Two of these join a light gripper to the output disc of a robot's wrist servo, one on each face of the gripper's 2.5 mm base plate. 40,000 are needed a year, and both should be the same piece.

Measured from the wrist face (y = 0, gripper towards −y) and the base plate's surface (z = 0):
- The disc is 20 mm across. Its axis lies in the base plate's mid-plane, at z = −1.25.
- One M3 thread in the disc, 7 mm from that axis, holds each bracket.
- The disc's centre screw stands out towards the gripper, with a domed pan head 5.6 mm across and 2.4 mm high.
- The base plate ends at y = −7.5. Two M3 screws pass through it at y = −11, 11.5 mm apart.
- A knock on the fingers pulls the wrist screw with up to 233 N.
- Students handle it, so corners must be blunt.

The part turns a horizontal joint into a vertical one, so it is a plain angle: a 14.5 mm foot and a 9 mm flange, 19.5 mm wide. At 40,000 a year it comes from one progressive die. I choose 5052-H32, 1.5 mm thick, because it takes an inside bend radius of 1.5 mm, where 6061-T6 would crack.

The wrist hole sits at z = 5.75, which is 7 mm from the disc's axis. The free corners are rounded to 5.5 mm.

The disc's centre screw would hit the outside of the bend. A 6 mm drill on the wrist axis cuts a relief there after bending. It leaves 0.45 mm at the deepest point and keeps the inside of the bend unbroken.

The knock bends the foot beside the bend to 233 x 5 / 7.3 mm³ = 160 MPa. Yield is about 195 MPa and the relief takes some of that margin, so this needs a test.

The part in FreeCAD (millimetres):

```python
"""Wrist bracket. The wrist face lies at y = 0, the foot's underside at z = 0."""

import math
import FreeCAD as App
import Part
from FreeCAD import Vector

PLATE_T = 2.5
BRACKET_T = 1.5
M3_HOLE = 3.2  # ISO 273 fine, for screws that clamp
HORN_PCD = 14  # 25T disc horn
BRACKET_W, BRACKET_FOOT, BRACKET_H, BRACKET_CORNER_R = 19.5, 14.5, 9, 5.5
BRACKET_BEND_R = BRACKET_T
BRACKET_SCREW_Y, BRACKET_SCREW_PITCH = 18.5, 11.5
WRIST_Y = 29.5
WRIST_HOLE_Z = (HORN_PCD - PLATE_T) / 2  # the two flanges together take the wrist servo's disc horn
HEAD_RELIEF_D, HEAD_RELIEF_DEPTH, DRILL_POINT = 6, 1.5, 118  # in the outside of both bends, for the head of that horn's centre screw
SIDES = (-1, 1)  # left, right
BRACKET_SCREWS = [(s * BRACKET_SCREW_PITCH / 2, BRACKET_SCREW_Y) for s in SIDES]


def bend_arc(radius, start, end):
    """A quarter circle about the bend's axis, between two points of the profile."""
    middle = bend_centre + Vector(0, 1, -1).normalize() * radius
    return Part.Arc(start, middle, end).toShape()


x0 = -BRACKET_W / 2
outer_r = BRACKET_BEND_R + BRACKET_T
bend_centre = Vector(x0, -outer_r, outer_r)

outer_top = Vector(x0, 0, outer_r)
outer_bottom = Vector(x0, -outer_r, 0)
inner_top = Vector(x0, -BRACKET_T, outer_r)
inner_bottom = Vector(x0, -outer_r, BRACKET_T)

angle = Part.Wire([
    *Part.makePolygon([outer_top, Vector(x0, 0, BRACKET_H), Vector(x0, -BRACKET_T, BRACKET_H), inner_top]).Edges,
    bend_arc(BRACKET_BEND_R, inner_top, inner_bottom),
    *Part.makePolygon([inner_bottom, Vector(x0, -BRACKET_FOOT, BRACKET_T), Vector(x0, -BRACKET_FOOT, 0), outer_bottom]).Edges,
    bend_arc(outer_r, outer_bottom, outer_top),
])
bracket = Part.Face(angle).extrude(Vector(BRACKET_W, 0, 0))

# the free corners of both flanges are the only edges as long as the sheet is thick
corners = [e for e in bracket.Edges if abs(e.Length - BRACKET_T) < 1e-6]
bracket = bracket.makeFillet(BRACKET_CORNER_R, corners)

cutters = [Part.makeCylinder(M3_HOLE / 2, BRACKET_T, Vector(x, y - WRIST_Y, 0)) for x, y in BRACKET_SCREWS]
cutters.append(Part.makeCylinder(M3_HOLE / 2, BRACKET_T, Vector(0, 0, WRIST_HOLE_Z), Vector(0, -1, 0)))

# a drilled hole on the wrist's axis
radius = HEAD_RELIEF_D / 2
point_depth = radius / math.tan(math.radians(DRILL_POINT / 2))
cutters.append(Part.makeCylinder(radius, HEAD_RELIEF_DEPTH, Vector(0, 0, -PLATE_T / 2), Vector(0, -1, 0)))
cutters.append(Part.makeCone(radius, 0, point_depth, Vector(0, -HEAD_RELIEF_DEPTH, -PLATE_T / 2), Vector(0, -1, 0)))

for cutter in cutters:
    bracket = bracket.cut(cutter)

result = bracket.removeSplitter()
Part.show(result)
```
